The cross member of a model railway truck also carries the car's coupler. Datum: the truck's pivot, x across, y outward, z up from the face on which the car's frame rests.

1. Frame: a round plate, 8.4 mm across, held by a rivet with a 2.4 mm neck.
2. Side frames: inner faces at x = ±14, 3 mm thick, with a slot 7.7 × 1.3 mm, chamfered 0.3 mm at the inner face, centred at y = 0, z = −0.6. They must stay on and stand level.
3. Coupler, lying on z = 0 and open below: studs of 2.2 mm at (0, 19.5) and (0, 24.5); knuckle rivet, neck 1.4 mm, at (3.9, 39.5); a 2.5 mm collar that rises freely at (0, 30.1). Its mouth, from x = −6.3 to 1.8 beyond y = 36, must stay open for the other car's coupler.
4. Wheels: backs at x = ±9, 15.2 mm across, centres at y = ±13, z = −3.4.
5. Loads: 0.75 N down; 5 N outward at the coupler, at z = 3.8.

Make 40,000 a year.

Everything that this part meets lies in one plane, so it can be a flat plate: 1.2 mm DC01 steel, pierced, blanked and blackened, with no bend.

A tab 7.6 mm wide on each side passes through the side frame's slot up to a shoulder at x = 14. Its end is then spread to 8.8 mm outside, which holds the side frame on.

The tongue narrows from 14 to 8.4 mm between the wheels, then widens into a floor that closes the coupler from below. Behind that floor it is weakest at the front stud hole, where 6 mm of width is left: 5 × 4.4/1.44 = 15 MPa, far below the steel's yield.

The collar's hole is 3.5 mm, so the collar never rubs. The 0.1 mm of slot play lets the coupler sag about 0.5 mm, which I accept for easy assembly.

The model, in OpenSCAD:

```openscad
// Bolster. A flat plate; z = 0 is its top face. The tabs' ends are spread outside the side frames.

$fn = 96;

SIDE_X = 14;
BOLSTER_T = 1.2;
BOLSTER_W = 10;
TONGUE_W = [14, 8.4];
CORNER_R = 0.6;
TAB_W = 7.6;
TAB_ROOT = 0.3;
SPREAD_W = 8.8;
SPREAD_L = 0.8;
SLOT_L = 3;
PIVOT_NECK = 2.4;
COUPLER_Y = 39.5;
STUD_D = 2.2;
STUD_PLAY = 0.2;
STUDS = [-15, -20];
KNUCKLE_X = 3.9;
EAR_R = 2.1;
FLOOR = [
    [7, -7],
    [KNUCKLE_X + EAR_R, -2.5],
    [KNUCKLE_X + EAR_R, EAR_R],
    [KNUCKLE_X - EAR_R, EAR_R],
    [KNUCKLE_X - EAR_R, -3.6],
    [-5.4, -4.6]
];
PIN_NECK = 1.4;
LOCK_Y = -5.2;
LOCK_BEND = 2.1;
COLLAR_HOLE = 3.5;
STEM_Y = LOCK_Y - 2 * LOCK_BEND;
eps = 0.1;

function reverse(v) = [for (i = [len(v) - 1 : -1 : 0]) v[i]];

// [x, y, corner radius]: a tab for each side frame, and a tongue that ends in the coupler's floor.
function bolster_outline(staked) =
    let (
        face = SIDE_X + SLOT_L,
        tab = TAB_W / 2,
        end = staked
            ? [[face, tab, 0], [face, SPREAD_W / 2, 0], [face + SPREAD_L, SPREAD_W / 2, TAB_ROOT]]
            : [[face + SPREAD_L * SPREAD_W / TAB_W, tab, TAB_ROOT]],
        corner = [
            each reverse(end),
            [SIDE_X, tab, TAB_ROOT],
            [SIDE_X, BOLSTER_W / 2, CORNER_R]
        ],
        side = [
            for (p = reverse(corner)) [p[0], -p[1], p[2]],
            each corner,
            [TONGUE_W[0] / 2, BOLSTER_W / 2, CORNER_R],
            [TONGUE_W[1] / 2, COUPLER_Y + STUDS[0], CORNER_R]
        ],
        coupler_floor = [for (p = FLOOR) [p[0], COUPLER_Y + p[1], p[1] > 0 ? EAR_R - 0.05 : CORNER_R]]
    )
    [each side, each coupler_floor, for (p = reverse(side)) [-p[0], p[1], p[2]]];

BOLSTER_HOLES = [
    [0, 0, PIVOT_NECK + STUD_PLAY],
    for (y = STUDS) [0, COUPLER_Y + y, STUD_D + STUD_PLAY],
    [0, COUPLER_Y + STEM_Y, COLLAR_HOLE],
    [KNUCKLE_X, COUPLER_Y, PIN_NECK + 0.1]
];
staked = true;

function xy(p) = [p[0], p[1]];
function unit(v) = v / norm(v);

// Points of the arc that rounds corner p between its neighbours a and b.
function corner_arc(a, p, b, r) =
    let (
        u = unit(a - p),
        v = unit(b - p),
        angle = acos(u * v),
        centre = p + unit(u + v) * r / sin(angle / 2),
        start = p + u * r / tan(angle / 2) - centre,
        from = atan2(start[1], start[0]),
        sweep = sign(cross(v, u)) * (180 - angle),
        steps = max(2, ceil($fn * abs(sweep) / 360))
    )
    [for (i = [0 : steps]) centre + r * [cos(from + sweep * i / steps), sin(from + sweep * i / steps)]];

// Outline points are [x, y, corner radius], counterclockwise.
module rounded_polygon(outline) {
    n = len(outline);
    polygon([
        for (i = [0 : n - 1])
            let (p = outline[i])
            each p[2] > 0
                ? corner_arc(xy(outline[(i + n - 1) % n]), xy(p), xy(outline[(i + 1) % n]), p[2])
                : [xy(p)]
    ]);
}

module bolster() {
    difference() {
        translate([0, 0, -BOLSTER_T])
            linear_extrude(height = BOLSTER_T)
                rounded_polygon(bolster_outline(staked));

        for (h = BOLSTER_HOLES)
            translate([h[0], h[1], -BOLSTER_T - eps])
                cylinder(d = h[2], h = BOLSTER_T + 2 * eps);
    }
}

bolster();
```
